A drone's slide-in battery has a two-part case, and this is its upper half. Owners pull the battery out by its end and push it home many times, so 100,000 a year must each stand daily handling.

Datum: the joint with the lower half, and the case's nose at y = 0. The lower half is 30.4 mm wide and 108 mm long, with 3 mm nose corners and an end swept 8° a side. Its four screw posts, for 1.4 × 5 screws, stand at x = ±10.5, y = 4.5 and 100. The cells are 27 mm wide, lie from y = 10 to 65 and reach 5.4 mm above the joint. They warm up, and may swell by a tenth of their 11 mm. A plug neck, 10 wide and 5.6 high, sits centrally in the nose across the joint.

The lower half's latch hinges at y = 74. Its inner face rests 6.1 mm below the joint, and it must not be pushed in past 6.3°. The craft's bay is 31 mm wide, with its roof 7.9 mm up. Its sides end at the craft's tail, at y = 97, and the flanks of the case stand out from there on.

The bay's roof at 7.9 mm and the cells at 5.4 mm set the height. At 7.6 mm outside with a 1 mm wall, the lid slides with 0.3 mm to spare and leaves 1.2 mm over the cells, just over the tenth that they may swell. It is moulded in ABS and parted at the joint, with an outline that matches the lower half.

Ribs inside stop the cells at both ends. Four slots, 18 by 1.5 mm, let their heat out.

The screws go in from above. Their heads sit in wells, 1.2 mm above the joint, so nothing catches on the bay's roof and 3.8 mm of each screw reaches the lower post.

The latch needs a firm stop or a strong thumb will break it. A cross of ribs hangs from the lid to 4.7 mm below the joint at y = 88.5, where the latch arrives at 5.5°, enough to free its catch. A single rib that long could buckle under a strong thumb, so it is a cross. A plain roof is too weak for a cross that ends where the latch is at 6.3°, 4.5 mm below the joint: 50 N on the stop bows the 1 mm roof, 28.4 mm wide inside, by about 1.4 mm, and the latch then reaches about 12°. So the cross's 7 mm rib runs on to both flanks, 1.2 mm thick and 6 mm deep under the roof, which cuts the bow to about 0.15 mm. The latch would still reach 6.9° with that, so the cross also hangs 0.2 mm lower; 50 N then takes the latch to about 6.1°. Three small ribs on each flank, near the end, give finger and thumb a grip.

The part in build123d (millimetres):

```python
"""Battery lid."""

import math
from build123d import *

WALL = 1.2
DRAFT = 0.75  # on bosses, ribs and windows
ROOT_R = WALL / 4
SMALL_PILOT = 1.1
SMALL_BOSS = 3.2
SMALL_CLEAR = 1.7
PLAY = 0.15  # between mouldings that only locate each other
CASE_W = 30.4
CASE_H = 15.2
CASE_WALL = 1.0
CASE_L = 108
CASE_CORNER, CASE_SWEEP = 3, 8  # its round nose corners, and its blunt end, whose flanks stand out of the tail
CELL_L = 55
CELL_FROM = 10
CASE_SCREWS = [(x, y) for x in (-10.5, 10.5) for y in (4.5, 100)]
LATCH_ROOT, LATCH_L, LATCH_W, LATCH_T, LATCH_DROP, LATCH_BUTTON, LATCH_TURN = 74, 15, 16, 1.5, 2.2, (7, 6), 6.3
STOP_DROP, STOP_RIB = 0.2, 6  # how much lower the latch's stop hangs, to allow for the roof's bow, and the depth of the rib that ties it to the flanks
LIP_Y, LIP_W, GRIP_RIBS, GRIP_PROUD = 104.4, 12, [100, 102, 104], 0.6  # the pull lip under its end, and the ribs on its flanks
PLUG_NECK = (10, 5.6)
UP, DOWN = 1, -1


def tan(degrees):
    return math.tan(math.radians(degrees))


def both(points):
    """The points, and their mirror images across x = 0."""
    return [(side * x, y) for x, y in points for side in (1, -1)]


def post(x, y, d, root, tip, draft=DRAFT):
    """A round boss or pin from z = root to z = tip, d across at its tip."""
    height = abs(tip - root)
    with BuildPart() as part:
        with BuildSketch(Plane((x, y, root), x_dir=(1, 0, 0), z_dir=(0, 0, tip - root))):
            Circle(d / 2 + height * tan(draft))
        extrude(amount=height, taper=draft)
    return part.solid()


def rib(x, y, width, length, root, tip, corner=0, draft=DRAFT):
    """A rib or window from z = root to z = tip, width (x) by length (y) at its tip."""
    height = abs(tip - root)
    grow = height * tan(draft)
    with BuildPart() as part:
        with BuildSketch(Plane((x, y, root), x_dir=(1, 0, 0), z_dir=(0, 0, tip - root))) as outline:
            Rectangle(width + 2 * grow, length + 2 * grow)
            if corner:
                fillet(outline.vertices(), corner + grow)
        extrude(amount=height, taper=draft)
    return part.solid()


def rooted(room, *groups):
    """A room less the ribs and bosses that stand in it, group by group, each with a fillet round its root."""
    ends = room.bounding_box()
    with BuildPart() as part:
        add(room)
        for group in groups:
            add(group, mode=Mode.SUBTRACT)
            fillet([edge for edge in part.edges(Select.NEW) if edge.bounding_box().min.Z < ends.max.Z - 0.01], ROOT_R)
    return part.solid()


def case_body(inset, way):
    """Half of the battery case, from its joint at z = 0 and its nose at y = 0."""
    half = CASE_W / 2 - inset
    point = CASE_L - inset / math.cos(math.radians(CASE_SWEEP))
    corner = point - half * tan(CASE_SWEEP)
    with BuildPart() as body:
        with BuildSketch() as plan:
            Polygon((-half, inset), (half, inset), (half, corner), (0, point), (-half, corner), align=None)
            fillet(plan.vertices().group_by(Axis.Y)[0], CASE_CORNER - inset)
        extrude(amount=way * (CASE_H / 2 - inset), taper=DRAFT)
        fillet(body.edges().group_by(Axis.Z)[-1 if way == UP else 0], 1.5 - inset)
    return body.solid()


def case_skin(way):
    """The half's outside, with the ribs that finger and thumb pinch, and the tray's catch and pull lip."""
    with BuildPart() as skin:
        add(case_body(0, way))
        if way == DOWN:
            add(rib(0, LIP_Y, LIP_W, WALL, 0.5 - CASE_H / 2, -CASE_H / 2 - LATCH_DROP))
            fillet(skin.edges(Select.NEW), ROOT_R)
            add(latch_button())
        add([rib(x, y, 2 * GRIP_PROUD, CASE_WALL, 0, way * (CASE_H / 2 - 2)) for x, y in both([(CASE_W / 2, y) for y in GRIP_RIBS])])
    return skin.part


def case_room(way):
    """The half's inside, with the tray's screw bosses, its latch's arm, which is thicker than the floor, and the rib that stiffens the arm's root."""
    room, floor = case_body(CASE_WALL, way), way * CASE_H / 2
    if way == UP:
        return room
    arm = rib(0, LATCH_ROOT + LATCH_L / 2 - 0.2, LATCH_W + 1, LATCH_L + 1.4, floor, floor + LATCH_T)
    return rooted(room - arm, [rib(0, LATCH_ROOT - 0.8, CASE_W, CASE_WALL, floor, floor + 4)], [post(x, y, SMALL_BOSS, floor, 0) for x, y in CASE_SCREWS])


def case_features(way):
    """Cell stops, the lid's bosses and its roof's rib, the screws' holes and the plug's notch, and the vents and slits, all."""
    floor = way * CASE_H / 2
    fittings = [rib(side * 11, y, 7, 1, floor, way * 2) for side in (1, -1) for y in (CELL_FROM - 1.1, CELL_FROM + CELL_L + 1.1)]
    holes = [rib(0, -18, PLUG_NECK[0] + 2 * PLAY, 40, -way, way * (PLUG_NECK[1] / 2 + PLAY))]
    if way == UP:
        fittings += [post(x, y, SMALL_BOSS + 1.6, floor, 0) for x, y in CASE_SCREWS] + latch_stop()
        fittings.append(rib(0, LATCH_ROOT + LATCH_L - 0.5 - WALL / 2, CASE_W, WALL, floor, floor - CASE_WALL - STOP_RIB))  # ties the latch's stop to both flanks
        openings = [cut for x, y in CASE_SCREWS for cut in (post(x, y, 3, floor + 1, 1.2), post(x, y, SMALL_CLEAR, 2, 0, 0))]
        openings += [rib(0, CELL_FROM + 8 + 13 * k, 18, 1.5, floor + 1, floor - CASE_WALL - 0.2, 0.5) for k in range(4)]
    else:
        holes += [post(x, y, SMALL_PILOT, 1, floor + 1.5, 0) for x, y in CASE_SCREWS]
        cut = (floor - 3, floor + LATCH_T + 0.2)
        openings = [rib(side * (LATCH_W + 1) / 2, LATCH_ROOT + (LATCH_L + 1) / 2, 1, LATCH_L + 1, *cut) for side in (1, -1)]
        openings.append(rib(0, LATCH_ROOT + LATCH_L + 0.55, LATCH_W + 1, 1, *cut))
    return fittings, holes, openings


def latch_stop():
    """A cross of ribs that hangs from the lid and ends the latch's stroke."""
    reach = LATCH_L - 0.5
    tip, y = LATCH_T - CASE_H / 2 + reach * tan(LATCH_TURN) - STOP_DROP, LATCH_ROOT + reach
    return [rib(0, y - WALL / 2, 7, WALL, CASE_H / 2 - 0.5, tip, draft=0.6), rib(0, y - 1, WALL, 5, CASE_H / 2 - 0.5, tip + 0.5, draft=0.6)]


def latch_button():
    """The catch under the latch: a ramp toward the nose and a square face toward the tail."""
    floor, end = -CASE_H / 2, LATCH_ROOT + LATCH_L - 0.1
    with BuildPart() as button:
        with BuildSketch(Plane.YZ):
            Polygon((end - LATCH_BUTTON[1], floor), (end - 2, floor - LATCH_DROP), (end - 0.03, floor - LATCH_DROP), (end, floor), align=None)
        extrude(amount=LATCH_BUTTON[0] / 2, both=True)
    return button.solid()


way = UP

fittings, holes, openings = case_features(way)
with BuildPart() as case:
    add(case_skin(way))
    add(case_room(way).cut(*fittings), mode=Mode.SUBTRACT)
    add([*holes, *openings], mode=Mode.SUBTRACT)
    if way == UP:
        add(latch_stop())

result = case.part
```
